- Guides a slide-in battery on its tray and keeps it down, also when the robot is laid over for service.
- Two are used in each robot, one behind the other: 400 a year.
- Datum: the tray's top face, on the battery's centre line; x across, z up (mm).
- Battery: 200 wide, 120 high, 6.8 kg, edges rounded to 3. It slides through lengthwise and must not jam.
- Tray: M4 threads at x ±113; its flat top ends at x ±122.
- A deck lies 138 above the tray.
- Load: 44 N, spread under the top if the robot lies upside down. That is the front strap's share of the battery's 67 N: the battery's middle lies 23 behind the front strap and 45 ahead of the rear one.
- Indoors, dry.

A hat-shaped strip does both jobs: its legs guide the battery sideways and its top holds it down. I laser cut it from 1.5 mm DC01 steel, 24 wide, and bend it four times.

Inside it measures 202 x 121. That gives the battery 1 mm on each side and 1 mm above, enough to slide. The inner bends have a 1.5 mm radius, tighter than the battery's 3 mm edges, so they don't touch its corners.

Upside down, 44 N over 202 mm bends the front strap's top with at most 44 x 202/8 = 1111 N mm. On a section of 9 mm³ that is 123 N/mm², which mild steel carries.

The feet turn outward to x ±120, still on the tray's flat, with one 4.5 mm hole each for the M4 screws.

CAD program (FreeCAD, mm):

```python
"""Battery strap. The battery slides through two of them."""

import math
import FreeCAD as App
import Part
from FreeCAD import Vector

BATTERY = (200, 170, 120)
STRAP_T = 1.5
STRAP_W = 24
STRAP_SCREW_X = 113
STRAP_PLAY = 1


def outline(corners, y):
    """A face at y through square corners (x, z) or (x, z, radius)."""
    points, ends, edges = [Vector(c[0], y, c[1]) for c in corners], [], []
    for k, (b, corner) in enumerate(zip(points, corners)):
        u = (points[k - 1] - b).normalize()
        v = (points[(k + 1) % len(points)] - b).normalize()
        radius = corner[2] if len(corner) > 2 else 0
        middle = b + (u + v) * (radius * (1 - math.sqrt(0.5)))
        ends.append((b + u * radius, middle, b + v * radius, radius))
    for (start, middle, end, radius), following in zip(ends, ends[1:] + ends[:1]):
        if radius:
            edges.append(Part.Arc(start, middle, end).toShape())
        edges.append(Part.LineSegment(end, following[0]).toShape())
    return Part.Face(Part.Wire(edges))


def mirrored(half):
    """Corners on +x, then their images on -x."""
    return [*half, *((-c[0], *c[1:]) for c in half[::-1])]


def drill(shape, places, diameter, depth):
    return shape.cut([Part.makeCylinder(diameter / 2, depth, Vector(px, py, 0)) for px, py in places])


# The inside faces of the strap
t, x, top = STRAP_T, BATTERY[0] / 2 + STRAP_PLAY, BATTERY[2] + STRAP_PLAY
inside = mirrored([(STRAP_SCREW_X + 7, 0), (x, 0, 2 * t), (x, top, t)])
outside = mirrored([(STRAP_SCREW_X + 7, t), (x + t, t, t), (x + t, top + t, 2 * t)])

part = outline(inside + outside[::-1], -STRAP_W / 2).extrude(Vector(0, STRAP_W, 0))
part = drill(part, [(side * STRAP_SCREW_X, 0) for side in (-1, 1)], 4.5, t)

result = part
Part.show(result)
```
